- Inner wall of a robot's track frame; 400 a year. Positions are (x forward from the robot's middle, z above ground), mm.
- Four swing arms turn in flanged bushes, 8 mm outside with a 3 mm barrel, at x 119, 21, −16 and −114, z 74.
- Each arm has a 5.8 mm stop pin, at rest 24 mm above its pivot and 4 mm nearer x 0. It swings 11° further toward x 0. The plate must stop it at both ends, at up to 250 N over 2.4 mm of its length.
- M5 spacer screws: (165, 106), (75, 74), (−50, 106), (−70, 74), (−160, 106).
- M5 hull studs: (±155, 74), (±90, 104).
- An 8 mm idler axle slides from x −246 to −231 at z 102, pushed off a pressed 5 mm dowel at (−218, 102).
- The track's teeth pass overhead at z 123 in front, 132 behind.
- The track's drive sprocket, 81 mm across, turns about (214, 85.5).
- Grit and damp.

A 3 mm plate matches the bushes' barrels, so they sit flush. It is laser-cut from 6061-T6, and only the bush and dowel holes are reamed, since those are the fits that matter.

The arms' stops cost no extra piece. Each pin runs in a curved slot 6.4 mm wide, on a 24.3 mm radius round its pivot, and the slot's ends are placed to catch it at 0° and 11°. At 250 N the pressure is 250 / (5.8 × 2.4) = 18 MPa, low for this alloy.

The body is a band from z 62 to 117, which takes in every pivot, spacer and stud and stays 6 mm below the track's teeth. The idler's slot is 8.3 mm wide, so the axle slides freely. The dowel hole is 4.98 mm, for a press fit. Stud holes are 5.8 mm, which lets four studs enter together.

The model, in FreeCAD:

```python
"""Inner side plate, drawn lying flat: x is forward from the robot's middle, and y is the height above ground."""

import math
import FreeCAD as App
import Part
from FreeCAD import Vector

CLEAR = {2.5: 2.9, 3: 3.4, 4: 4.5, 5: 5.5}
TOOTH_PITCH = 10
TOOTH_HIGH = 2.5
CORD, CARCASS = 1, 3  # the cords lie CORD outside the land between the teeth
RIB_HIGH = 3
PLATE_T = 3
WHEEL_D = 52
WHEEL_XS = (155, 57, -52, -150)
WHEEL_Z = WHEEL_D / 2 + TOOTH_HIGH + CARCASS + RIB_HIGH
IDLER_X = -243
IDLER_Z = 102
IDLER_SLACK, IDLER_TAKE_UP = 12, 3  # its travel forward, which slackens the track by 22 mm, and back
IDLER_SLOT = 8.3
DISC_D, DISC_THROW = 36, (IDLER_SLACK + IDLER_TAKE_UP) / 2
DOWEL_D = 5
DOWEL_HOLE = 4.98
DOWEL_TOUCH = (DISC_D + DOWEL_D) / 2
DOWEL_OFF = DOWEL_TOUCH + DISC_THROW - IDLER_TAKE_UP
DOWEL_X = IDLER_X + DOWEL_OFF
SPROCKET_X, SPROCKET_Z, SPROCKET_TEETH = 214, 85.5, 26
SPROCKET_R = SPROCKET_TEETH * TOOTH_PITCH / math.tau - CORD
PLATE_LOW, PLATE_HIGH, PLATE_NOSE = 62, 117, SPROCKET_X - 30
FRAME_SPACERS = [(165, 106), (75, 74), (-50, 106), (-70, 74), (-160, 106)]
HULL_STUDS = [(155, 74), (90, 104), (-90, 104), (-155, 74)]
STUD_HOLE = 5.8
PIVOT_Z = 74
ARM_AXLE, ARM_PIN = (36, WHEEL_Z - PIVOT_Z), (-4, 24)  # from the pivot of a leading arm
ARM_SWING = 11
BUSH = (6, 8, 4, 12, 1)  # bore, outside, length, flange, flange thickness
STOP_D = 5.8
SLOT_WIDE = 6.4


def outline(*corners):
    """A polygon, as thick as the plate. A corner's third number rounds it."""
    points = [Vector(x, y, 0) for x, y, *size in corners]
    solid = Part.Face(Part.makePolygon(points + points[:1])).extrude(Vector(0, 0, PLATE_T))
    for x, y, *size in corners:
        if size:
            middle = Vector(x, y, PLATE_T / 2)
            solid = solid.makeFillet(size[0], [e for e in solid.Edges if e.CenterOfMass.distanceToPoint(middle) < 0.001])
    return solid


def holes(d, spots):
    """Cutters for round holes."""
    return [Part.makeCylinder(d / 2, PLATE_T, Vector(x, y, 0)) for x, y in spots]


def arm_pivot(wheel_x):
    """Where that wheel's arm swings, and 1 if it leads or -1 if it trails."""
    way = math.copysign(1, wheel_x)
    return wheel_x - way * ARM_AXLE[0], way


def polar(r, angle):
    """The point at that radius and angle in degrees."""
    return Vector(r * math.cos(math.radians(angle)), r * math.sin(math.radians(angle)), 0)


def slot(*curves):
    """A cutter with that closed outline."""
    return Part.Face(Part.Wire([c.toShape() for c in curves])).extrude(Vector(0, 0, PLATE_T))


lever_r, lever_angle = math.hypot(*ARM_PIN), math.degrees(math.atan2(ARM_PIN[1], ARM_PIN[0]))
play = math.degrees((SLOT_WIDE - STOP_D) / 2 / lever_r)
start, end = lever_angle + play, lever_angle + ARM_SWING - play
middle = (start + end) / 2
near, far = lever_r - SLOT_WIDE / 2, lever_r + SLOT_WIDE / 2
stop_slot = slot(  # in the inner plate, its ends stop the arm
    Part.Arc(polar(far, start), polar(far, middle), polar(far, end)),
    Part.Arc(polar(far, end), polar(lever_r, end) + polar(SLOT_WIDE / 2, end + 90), polar(near, end)),
    Part.Arc(polar(near, end), polar(near, middle), polar(near, start)),
    Part.Arc(polar(near, start), polar(lever_r, start) + polar(SLOT_WIDE / 2, start - 90), polar(far, start)),
)
station = Part.makeCompound(holes(BUSH[1], [(0, 0)]) + [stop_slot])  # of a leading arm

tail = IDLER_X - IDLER_TAKE_UP - 15
plate = outline((tail, PLATE_HIGH, 14), (tail, IDLER_Z - 12, 14), (-170, PLATE_LOW, 30), (PLATE_NOSE, PLATE_LOW), (PLATE_NOSE, PLATE_HIGH))
plate = plate.cut(holes(2 * SPROCKET_R + 7, [(SPROCKET_X, SPROCKET_Z)])[0])
nose = [e for e in plate.Edges if e.CenterOfMass.x > FRAME_SPACERS[0][0] and e.BoundBox.ZLength > PLATE_T / 2]
plate = plate.makeFillet(2, nose)

for pivot, way in map(arm_pivot, WHEEL_XS):
    cutter = station if way > 0 else station.mirror(Vector(0, 0, 0), Vector(1, 0, 0))
    plate = plate.cut(cutter.translated(Vector(pivot, PIVOT_Z, 0)))

round_holes = holes(CLEAR[5], FRAME_SPACERS) + holes(STUD_HOLE, HULL_STUDS) + holes(DOWEL_HOLE, [(DOWEL_X, IDLER_Z)])
plate = plate.cut(Part.makeCompound(round_holes))

back, front = IDLER_X - IDLER_TAKE_UP, IDLER_X + IDLER_SLACK
r = IDLER_SLOT / 2
a, b = Vector(back, IDLER_Z - r, 0), Vector(front, IDLER_Z - r, 0)
c, d = Vector(front, IDLER_Z + r, 0), Vector(back, IDLER_Z + r, 0)
plate = plate.cut(slot(
    Part.LineSegment(a, b),
    Part.Arc(b, Vector(front + r, IDLER_Z, 0), c),
    Part.LineSegment(c, d),
    Part.Arc(d, Vector(back - r, IDLER_Z, 0), a),
))
plate = plate.cut(outline((-210, 107, 4), (-210, 87, 4), (-174, 75, 4), (-174, 107, 4)))

result = plate
Part.show(result)
```
